The mannequin's head is nine upright slices of 5 mm acrylic, side by side at a 20 mm pitch, the middle one on the centreline. I need the one piece that ties them together and fixes them to the neck.

It lies in a plane that leans back 13 degrees. Measure up that plane from the jaw. Each slice has a slot from below that ends 112 mm up; on the two outermost it ends at 138 mm. Two neck posts, 12 mm wide and centred 30 mm either side of the middle, stand behind, each with M4 threads at 96 and 122 mm. Stay within 95 mm of the centreline. The sheet we buy can be 5% too thick. A slice may be knocked with 50 N at its edge. Indoor use; ten heads a year.

Nine slices crossing one plane suit a half-lap joint: their slots come from below, mine from above, and cement fills the rest. That makes this a flat part, laser-cut from 5 mm acrylic like the slices it is cemented to.

My slots are 5.3 mm wide, so the thickest sheet still enters. Seven start at 112 mm and run out of the top edge at 134 mm, a 22 mm lap. The outermost slices are held higher, so the plate grows an ear at each side, up to 172 mm, with a slot from 138 mm. The ears end 87 mm from the middle, outside the last slot.

Four 4.5 mm holes take the M4 screws. At 30 mm from the middle the upper two fall midway between two slots, with about 5 mm of acrylic left on each side. Below all four, a tapered window removes material that neither slices nor posts use. The bottom corners are rounded to 14 mm.

The part in OpenSCAD (millimetres):

```openscad
// Head plate.

$fn = 96;

SHEET = 5;
GAP = 15;
SLOT_SHARE = 1.06;
PITCH = SHEET + GAP;
SLOT = SHEET * SLOT_SHARE;
NECK_POST_X = 30;
HEAD_PLATE = [[30, -12], [87, 132], [87, 158], [74, 172], [68, 134]];  // half width, distance up the plate
HEAD_PLATE_CORNER = 14;
HEAD_WINDOW = [[23, 2], [56, 86]];
HEAD_LAP = [112, 112, 112, 112, 138];
HEAD_SCREWS = [96, 122];
CLEARANCE = 4.5;  // M4

module box_2d(x0, x1, y0, y1) {
    translate([x0, y0]) square([x1 - x0, y1 - y0]);
}

module trapezoid(front, rear, corner) {
    offset(r = corner) offset(delta = -corner)
        polygon([[-front.x, front.y], front, rear, [-rear.x, rear.y]]);
}

// Symmetric outline with its two lowest corners rounded
module outline(points, corner) {
    side = points[1] - points[0];
    turn = atan2(side.y, side.x);
    centre = points[0] + corner * [-tan(turn / 2), 1];
    steps = 24;
    half = concat(
        [for (i = [0:steps])
            let (a = -90 + turn * i / steps)
            centre + corner * [cos(a), sin(a)]],
        [for (i = [1:len(points) - 1]) points[i]]
    );
    polygon(concat(half, [for (i = [len(half) - 1:-1:0]) [-half[i].x, half[i].y]]));
}

linear_extrude(SHEET)
difference() {
    outline(HEAD_PLATE, HEAD_PLATE_CORNER);
    trapezoid(HEAD_WINDOW[0], HEAD_WINDOW[1], 6);
    for (k = [1 - len(HEAD_LAP):len(HEAD_LAP) - 1])
        box_2d(k * PITCH - SLOT / 2, k * PITCH + SLOT / 2, HEAD_LAP[abs(k)], 250);
    for (x = [-NECK_POST_X, NECK_POST_X], up = HEAD_SCREWS)
        translate([x, up]) circle(d = CLEARANCE);
}
```
